Please design the cover over the right front wheel of a small toy car. Measure from the front axle, with y = 0 on the body's flat outer face and y outward, in mm.

- Body: its skin meets the face on a radius of 28.2. Its lower edge is 5 below the axle and rises toward the tail at 38° from 20.4 behind the axle.
- Holes in the face: two of 2.95, 2.9 deep, at radius 23, at 17° and 137° up from the tail direction. There is a pilot hole for a 2.2 × 6.5 tapping screw, head 4.2 × 1.8, straight above the axle at 15.7.
- Wheel: 36 across its tyre, from y = 4.4 to 15.4. It goes on last.

The cover takes knocks against furniture, but no steady load. One per car, 60,000 a year.

The cover should continue the body's skin, so it starts at radius 28.2 on the face and curves in to 19.5 at its lip, 15 mm out. That leaves 1.5 mm round the tyre at the lip. It is moulded in ABS, about 1.7 mm thick at the base, and drawn along the axle in a two-plate tool.

The screw has to sit behind the wheel. Its tab is 1.4 mm thick, so the head ends at y = 3.2 and clears the wheel by 1.2 mm. A curved web over 64° ties the tab to the arch near the lip and stays at least 1.1 mm off the tyre.

Two 2.8 mm pegs fix the angle. They fit loosely in their holes, because the screw does the holding. Three narrow vents pass through the top of the arch.

CAD program (build123d, mm):

```python
"""Right fender. X points to the tail, Y up and Z into the car, with the axle at x = y = 0.
The body's face is at z = -38.6 and the lip at z = -53.6, so the brief's y is -z - 38.6. It is drawn with Z outward, and mirrored at the end."""

import math
from build123d import *

GRIP = 0.05  # the body's holes are so much under PEG
SLIP = 0.14  # play of a peg that only locates
DRAFT = 0.6  # on core pins, ribs and bores
LAND = 2.8  # length of the locating pegs
LEAD = 0.3  # lead-in chamfer of a peg or a socket
CUT = Mode.SUBTRACT


def polar(centre, radius, angle):
    return centre[0] + radius * math.cos(math.radians(angle)), centre[1] + radius * math.sin(math.radians(angle))


def rise(run, angle):
    return run * math.tan(math.radians(angle))


FOAM = 2
FRONT_RIM = 16
FRONT_HEIGHT = FRONT_RIM + FOAM
SCREW_CLEAR = 2.5
SCREW_FLOOR = 1.4
FENDER_Y, FENDER_R, ARCH_Y, ARCH_R, SILL_Z = 38.6, 28.2, 53.6, 19.5, 13
SKIRT_CORNER, SKIRT_TIP = (28.7, 19.5), (20.4, SILL_Z)
FENDER_SCREW_R, FENDER_PEG_R, FENDER_PEG_ANGLES, PEG, WEB_ARC = 15.7, 23, (17, 137), 3, 64
VENT_PITCH, VENT_R, VENT_FLOOR = 3.1, 25.7, FENDER_Y + 1.4


def outline(corners, z=0.0, inset=0.0):
    """A closed wire at height z through corners (x, y) or (x, y, radius), moved inward by inset."""
    spots = [Vector(c[0], c[1], z) for c in corners]
    turn = math.copysign(1, sum(a.cross(b).Z for a, b in zip(spots, spots[1:] + spots[:1])))
    bends = []
    for k, spot in enumerate(spots):
        before, after = (spot - spots[k - 1]).normalized(), (spots[(k + 1) % len(spots)] - spot).normalized()
        spot = spot + Vector(0, 0, turn).cross(before + after) * (inset / (1 + before.dot(after)))
        if len(corners[k]) == 2:
            bends.append([spot])
            continue
        radius = max(corners[k][2] - inset * math.copysign(1, turn * before.cross(after).Z), 0.2)
        half = math.acos(before.dot(after)) / 2
        middle = spot + (after - before).normalized() * radius * (1 / math.cos(half) - 1)
        bends.append([spot - before * radius * math.tan(half), middle, spot + after * radius * math.tan(half)])
    edges = []
    for bend, following in zip(bends, bends[1:] + bends[:1]):
        edges += [Edge.make_three_point_arc(*bend)] if len(bend) == 3 else []
        edges.append(Edge.make_line(bend[-1], following[0]))
    return Wire(edges)


def prism(corners, z0, z1, draft=1.0, inset=0.0):
    """The outline raised from z0 to z1, narrowing by the draft."""
    if not draft:
        return Solid.extrude(Face(outline(corners, z0, inset)), (0, 0, z1 - z0))
    return Solid.make_loft([outline(corners, z0, inset), outline(corners, z1, inset + rise(abs(z1 - z0), draft))], ruled=True)


def oblong(x0, x1, y0, y1, *radius):
    return [(x0, y0, *radius), (x1, y0, *radius), (x1, y1, *radius), (x0, y1, *radius)]


def post(at, d, z0, z1, draft=1.0):
    """A round boss or core pin, d across at z0 and narrowing toward z1."""
    base, length = Plane((at[0], at[1], z0), x_dir=(1, 0, 0), z_dir=(0, 0, z1 - z0)), abs(z1 - z0)
    return Solid.make_cone(d / 2, d / 2 - rise(length, draft), length, base) if draft else Solid.make_cylinder(d / 2, length, base)


def peg(at, d, z0, z1, draft=0.0):
    """A post with a lead-in on its tip."""
    tip, neck = d / 2 - rise(abs(z1 - z0), draft), z1 - math.copysign(LEAD, z1 - z0)
    return Pos(at[0], at[1]) * turned((0, z0), (d / 2, z0), (tip, neck), (tip - LEAD, z1), (0, z1))


def half_section(*points):
    """The sketch of a round piece, to be revolved about Z: points are (radius, z)."""
    return Face(Wire.make_polygon([(r, 0, z) for r, z in points]))


def turned(*points):
    return Solid.revolve(half_section(*points), 360, Axis.Z)


def fender_vents():
    slot = prism(oblong(-0.6, 0.6, VENT_R - 1.9, VENT_R + 1.9, 0.55), VENT_FLOOR, ARCH_Y, -DRAFT)
    return [Pos(k * VENT_PITCH, 0) * slot for k in (-1, 0, 1)]


left = False

base, lip = FENDER_Y, ARCH_Y
cut_off = [(-40, SILL_Z), SKIRT_TIP, (2 * SKIRT_CORNER[0] - SKIRT_TIP[0], 2 * SKIRT_CORNER[1] - SKIRT_TIP[1]), (40, 60), (-40, 60)]
with BuildPart() as wing:
    with BuildSketch(Plane.XZ):
        with BuildLine():
            ThreePointArc((FENDER_R, base), (24.3, base + 9.3), (ARCH_R + 1.3, lip))
            Polyline((ARCH_R + 1.3, lip), (ARCH_R, lip), (ARCH_R, lip - 1))
            ThreePointArc((ARCH_R, lip - 1), (22.9, base + 8.6), (FENDER_R - 1.7, base))
            Line((FENDER_R - 1.7, base), (FENDER_R, base))
        make_face()
    revolve(axis=Axis.Z)
    add(prism([(x, z - FRONT_HEIGHT) for x, z in cut_off], base - 1, lip + 1, 0), mode=Mode.INTERSECT)
    # a web drops from the arch to the fixing tab
    web = Solid.revolve(half_section((ARCH_R - 0.4, base), (ARCH_R + 0.9, base), (ARCH_R + 1.2, lip - 1.2), (ARCH_R - 0.1, lip - 0.6)), WEB_ARC, Axis.Z)
    add(Rot(0, 0, 90 - WEB_ARC / 2) * web)
    add(prism([(-10, 17), (0, FENDER_SCREW_R - 4.2, 4), (10, 17), (5.5, 19.3), (-5.5, 19.3)], base, base + SCREW_FLOOR, 0))
    add(post((0, FENDER_SCREW_R), SCREW_CLEAR, base - 1, base + 2, 0), mode=CUT)
    for angle in FENDER_PEG_ANGLES:
        at = polar((0, 0), FENDER_PEG_R, angle)
        add(post(at, 3.6, base, base + 13, -1) & post((0, 0), 2 * FENDER_R + 6.4, base - 1, base + 14, 37))
        add(peg(at, PEG - GRIP - SLIP, base, base - LAND, 1))
    add(fender_vents(), mode=CUT)
    if not left:
        mirror(about=Plane.XY, mode=Mode.REPLACE)

result = wing.part
```
